- Encloses the drive board beneath an upright vacuum pump; sheds the board's 3 W and some pump heat into 5 to 40 °C air.
- Millimetres: (x,y) from the pump's axis, heights from its feet.
- Pump base: flat underside at 41, 160 across, 146 over four flats, M4 threads at (±17,±57).
- Reaching down from it: 58 mm boss on the axis; 16 mm feet at (0,±58); port legs, x ±49 to ±73, y -8.5 to 18 (above 23, to 30.5); purge lug at 240°, above 35.
- Board: underside at 25.4, M3 holes at (-35,-18) (30,-42) (-52,42) (0,41) (48,43) (50,-22).
- Cable: 8 across, 8.6 over the heat-shrink boot where it is clamped, out towards -y at x -25, bend radius 40, sometimes pulled. Its plugs rise to the board, and its screen to an M3 earth screw in the housing at (-34,-54), level with the board's underside. A plate clamps it from below at 5.5.
- Lamps, buttons: 24.6 or 27.6 high, -51° to -27°.
- Switch: faces +x at y -20, height 26.5, behind a soft cover 14.6 wide, from 6.2 to 29.8 high, that snaps into its window.
- 2,000 yearly.

Fins, bosses and cable ways would take long milling, so the housing is die cast in A380 with all of them in the line of draw. The screw holes, the lamp holes, and the switch's window and recess are cut afterwards.

The rim and four columns meet the base at 41 mm and take in pump heat. In the corners, 28 slots 3.5 mm deep add about 28 x 2 x 3.5 x 32 = 6,300 mm² of cooling surface. At least 2.2 mm of wall remains behind them, and the lamp holes are drilled there.

A 2.5 mm floor carries the board on short bosses, with ribs beneath. The columns are hollow from below up to 37 mm, so short M4 screws reach the base.

The cable cannot turn up within its 40 mm radius. It lies straight in a saddle, where a rib bites 0.8 mm into it, so that a pull does not reach the board. Only the loose cores rise, through a duct behind the saddle. Two cast pegs locate the clamp plate.

The model, in CadQuery:

```python
"""Drive housing."""

from math import cos, radians, sin
import cadquery as cq

BODY_R = 80
FLAT = 73
BASE_Z = 41
PURGE_ANGLE = 240
PURGE_LUG_Z = 35
PLUG_R = 9
FOOT_R, FOOT_CIRCLE = 8, 58  # four feet tapped M8
LEG_X = 49
LEG_Y = (-4.5, 18)
LUG_Y = 30.5
BOSS_R = 29
M3_DEPTH = 7
DRIVE_Z, DRIVE_TOP, DRIVE_DRAFT = 6, BASE_Z, 1
DRIVE_R, DRIVE_FLAT, DRIVE_IN_R, DRIVE_IN_FLAT = 79.5, 72.5, 73.5, 68
FIN_PITCH, FIN_SLOTS, FIN_SLOT_W, FIN_DEPTH, RIM_BAND = 6, 7, 4.4, 3.5, 2.5
FLUTES, FLUTE_PITCH, FLUTE_DEPTH, ARCH_W, ARCH_Z, GUARD_X, GUARD_Z = 7, 8, 0.8, 62, 12, 22.5, 1.5
FLOOR_Z, FLOOR_TOP, RIB_X, RIB_L, RIB_Z = 20, 22.5, (-44, -37, 37, 44), 100, 10
LAMP_Z, LAMP_D, LAMP_ANGLES = 27.6, 2, [-51 + FIN_PITCH * i for i in range(5)]  # three lamps, then two standby buttons
COVER_Y = -20
COVER_W = 15
COVER_TOP = 30
COVER_CORNER = 1.5
SWITCH_Z = 26.5
SWITCH_W = 13
SWITCH_H = 5.5
NAIL_W, NAIL_H = 9, 3  # a notch behind the cover's lower edge, to peel it by
COLUMNS = [(x, y) for x in (-17, 17) for y in (-57, 57)]
COLUMN_R, COLUMN_HOLE, COLUMN_SEAT_Z = 7, 4.5, 37
BOARD_SCREWS = [(-35, -18), (30, -42), (-52, 42), (0, 41), (48, 43), (50, -22)]
BOARD_REST = (-57, -34)  # a post under the cable's sockets
BOARD_Z = 25.4
CABLE_X = -25
BOOT_D = 8.6
DUCT_AT, DUCT_W, DUCT_L, DUCT_WALL, DUCT_CORNER = (CABLE_X, -38.5), 24, 23, 3, 4
SADDLE_L, SADDLE_TOP, CLAMP_Z, CLAMP_PITCH, CLAMP_T = 7, 16.5, 5.5, 16, 1.5
BITE, BITE_W = 0.8, 2  # a rib across the saddle's mouth is pressed into the cable
PEG_D = 2.7
PEG_PITCH = 21
EARTH_AT = (-34, -54)


def polar(r, angle):
    return r * cos(radians(angle)), r * sin(radians(angle))


def turn(angle):
    return cq.Location((0, 0, 0), (0, 0, 1), angle)


def facing(angle, r, z, across=0):
    """A workplane on the side of the pump, with its Z pointing outward and its Y up."""
    side = cq.Plane(origin=(r, across, z), xDir=(0, 1, 0), normal=(1, 0, 0))
    return cq.Workplane(cq.Plane(turn(angle) * cq.Location(side)))


COVER = facing(0, DRIVE_FLAT - 2.5, SWITCH_Z, COVER_Y)
FEET = [polar(FOOT_CIRCLE, 90 * i) for i in range(4)]
LIP_Y = DUCT_AT[1] - DUCT_L / 2
CLAMP_Y = LIP_Y + SADDLE_L / 2
GRIP_Y = LIP_Y + BITE_W
CLAMP_SCREWS = [(CABLE_X + side * CLAMP_PITCH / 2, CLAMP_Y) for side in (-1, 1)]
PEGS = [(DUCT_AT[0] + side * PEG_PITCH / 2, DUCT_AT[1]) for side in (-1, 1)]
LAMPS = [(a, LAMP_Z) for a in LAMP_ANGLES] + [(LAMP_ANGLES[-1], LAMP_Z - 3)]


def rounded(w, h, r, at=(0, 0)):
    """A rectangle with round corners, centred on a point."""
    return cq.Sketch().push([at]).rect(w, h).reset().vertices().fillet(r).reset()


def outline(r, flat):
    """The pump's section: a circle with four flats."""
    return cq.Sketch().circle(r).rect(2 * flat, 2 * flat, mode="i")


def base_legs(y1, play=0):
    """The two port blocks under the base, as far as y1; each takes in a foot."""
    points = [(LEG_X, -FOOT_R - 0.5), (FOOT_CIRCLE + 4, -FOOT_R - 0.5), (FLAT, LEG_Y[0]), (FLAT, y1), (LEG_X, y1)]
    leg = cq.Wire.makePolygon([cq.Vector(*p) for p in points], close=True)
    if play:
        leg = leg.offset2D(play, "arc")[0]
    return cq.Sketch().face(leg).face(leg.mirror("YZ"))


def purge_lug(play=0):
    return cq.Sketch().push([polar(BODY_R - 3, PURGE_ANGLE)]).rect(18 + 2 * play, 2 * PLUG_R + 2 * play, PURGE_ANGLE).reset()


def drafted(sketch, z0, z1, draft):
    """The sketch at z0, narrowing on its way to z1."""
    return cq.Workplane("XY", origin=(0, 0, z0)).placeSketch(sketch).extrude(z1 - z0, taper=draft)


def cones(places, r0, r1, z0, z1):
    """Upright cones, of radius r0 at z0 and r1 at z1."""
    cone = cq.Solid.makeCone(r0, r1, z1 - z0)
    return cq.Workplane("XY", origin=(0, 0, z0)).pushPoints(places).eachpoint(lambda loc: cone.moved(loc), True)


def copies(tool, places):
    return cq.Workplane("XY").newObject([tool.val().moved(place) for place in places])


def drive_room():
    """All that is open to the top: the board's room, and the ways for the base's legs and the cable."""
    holes = cq.Sketch().circle(BOSS_R + 1.2).push(FEET[1::2]).circle(FOOT_R + 1.2).reset()
    # it passes the cable's crimp housings
    duct = rounded(DUCT_W - 2 * DUCT_WALL + 1, DUCT_L - 2 * DUCT_WALL + 1, 2.5, DUCT_AT)
    saddle = cq.Sketch().push([(CABLE_X, CLAMP_Y)]).rect(DUCT_W, SADDLE_L).reset()
    return (
        drafted(outline(DRIVE_IN_R, DRIVE_IN_FLAT), DRIVE_TOP, FLOOR_TOP, 2.5)
        .cut(cones(COLUMNS, COLUMN_R, COLUMN_R - 0.8, FLOOR_TOP, DRIVE_TOP))
        .cut(cones([*BOARD_SCREWS, BOARD_REST, EARTH_AT], 3.8, 3.5, FLOOR_TOP, BOARD_Z))
        .union(drafted(holes, FLOOR_TOP, FLOOR_Z, 6))
        .union(drafted(duct, FLOOR_TOP, CLAMP_Z, 2.5).cut(drafted(saddle, CLAMP_Z, SADDLE_TOP, 3)))
        .union(drafted(base_legs(LEG_Y[1], 1.1), DRIVE_TOP, DRIVE_Z, DRIVE_DRAFT))
        .union(drafted(base_legs(LUG_Y, 1), DRIVE_TOP, FLOOR_TOP, DRIVE_DRAFT))
        .union(drafted(purge_lug(0.7), DRIVE_TOP, PURGE_LUG_Z - 0.5, 3))
    )


def fin_slot(r, depth, z0=DRIVE_Z, z1=DRIVE_TOP - RIM_BAND):
    """A slot in a wall that faces +X at r; it widens and deepens downward."""
    return drafted(rounded(10, FIN_SLOT_W + 0.5, 1.4, (r - depth - 0.6 + 5, 0)), z0, z1, DRIVE_DRAFT)


def drive_casting():
    slot, flute, notch = fin_slot(DRIVE_R, FIN_DEPTH), fin_slot(DRIVE_FLAT, FLUTE_DEPTH), fin_slot(DRIVE_FLAT, 6, ARCH_Z - 1, ARCH_Z + 2.5)
    arch = cq.Sketch().push([(0, -DRIVE_FLAT)]).rect(ARCH_W, 20).reset()
    ribs = cq.Sketch().push([(x, 0) for x in RIB_X]).slot(RIB_L - 2.8, 2.8, 90).reset()
    guard = rounded(4.5, 9, 1.4, (GUARD_X, -DRIVE_FLAT + 7))
    fins = [turn(45 + 90 * corner + FIN_PITCH * (i - FIN_SLOTS // 2)) for corner in range(4) for i in range(FIN_SLOTS)]
    flutes = [cq.Location((0, FLUTE_PITCH * (i - FLUTES // 2), 0)) for i in range(FLUTES)]
    groove = (  # the cable's saddle
        cq.Sketch()
        .push([(CABLE_X, CLAMP_Z + BOOT_D / 2)])
        .trapezoid(BOOT_D + 0.6, BOOT_D, 87)
        .reset()
        .vertices(">Y")
        .fillet(BOOT_D / 2)
        .reset()
    )
    saddle = cq.Workplane("XZ", origin=(0, CLAMP_Y, 0)).placeSketch(groove).extrude(SADDLE_L / 2 + 1, both=True)
    grip = (
        cq.Workplane("YZ", origin=(CABLE_X, 0, 0))
        .moveTo(GRIP_Y - BITE_W / 2, CLAMP_Z + BOOT_D - BITE + BITE_W / 2)
        .circle(BITE_W / 2)
        .extrude(BOOT_D / 2, both=True)
    )
    return (
        drafted(outline(DRIVE_R, DRIVE_FLAT), DRIVE_TOP, DRIVE_Z, DRIVE_DRAFT)
        .cut(drafted(outline(DRIVE_IN_R - 0.3, DRIVE_IN_FLAT), DRIVE_Z, FLOOR_Z, 3))
        .cut(drafted(arch, DRIVE_Z, ARCH_Z, 10))
        .cut(copies(slot, fins))
        .cut(copies(flute, [turn(a) * place for a in (90, -90) for place in flutes]))
        .cut(copies(notch, [turn(-90) * place for place in flutes]))
        .union(drafted(ribs, FLOOR_Z, RIB_Z, 3))
        .union(drafted(guard, FLOOR_Z, GUARD_Z, 2))
        .union(drafted(rounded(DUCT_W, DUCT_L, DUCT_CORNER, DUCT_AT), CLAMP_Z, FLOOR_Z, -2))
        .union(cones(PEGS, PEG_D / 2 - 0.5, PEG_D / 2, CLAMP_Z - 2 * CLAMP_T, CLAMP_Z))
        .cut(saddle)
        .union(grip)
        .cut(drive_room())
        .cut(cones(COLUMNS, 5.2, 4, DRIVE_Z, COLUMN_SEAT_Z))
    )


housing = drive_casting()
for places, d in ((COLUMNS, COLUMN_HOLE), ([*BOARD_SCREWS, EARTH_AT], 3)):
    housing = housing.cut(
        cq.Workplane("XY", origin=(0, 0, FLOOR_Z)).pushPoints(places).circle(d / 2).extrude(DRIVE_TOP - FLOOR_Z)
    )
housing = housing.cut(
    cq.Workplane("XY", origin=(0, 0, CLAMP_Z)).pushPoints(CLAMP_SCREWS).circle(1.5).extrude(M3_DEPTH)
)
for a, z in LAMPS:
    housing = housing.cut(facing(a, DRIVE_R, z).circle(LAMP_D / 2).extrude(-9))

cover = rounded(COVER_W, COVER_TOP, COVER_CORNER, (0, COVER_TOP - SWITCH_Z - COVER_TOP / 2))
switch = rounded(SWITCH_W, SWITCH_H, COVER_CORNER)
nail = rounded(NAIL_W, 2 * NAIL_H, COVER_CORNER, (0, DRIVE_Z - SWITCH_Z))
housing = housing.cut(COVER.placeSketch(cover).extrude(4)).cut(COVER.placeSketch(switch, nail).extrude(-5))

result = housing
```
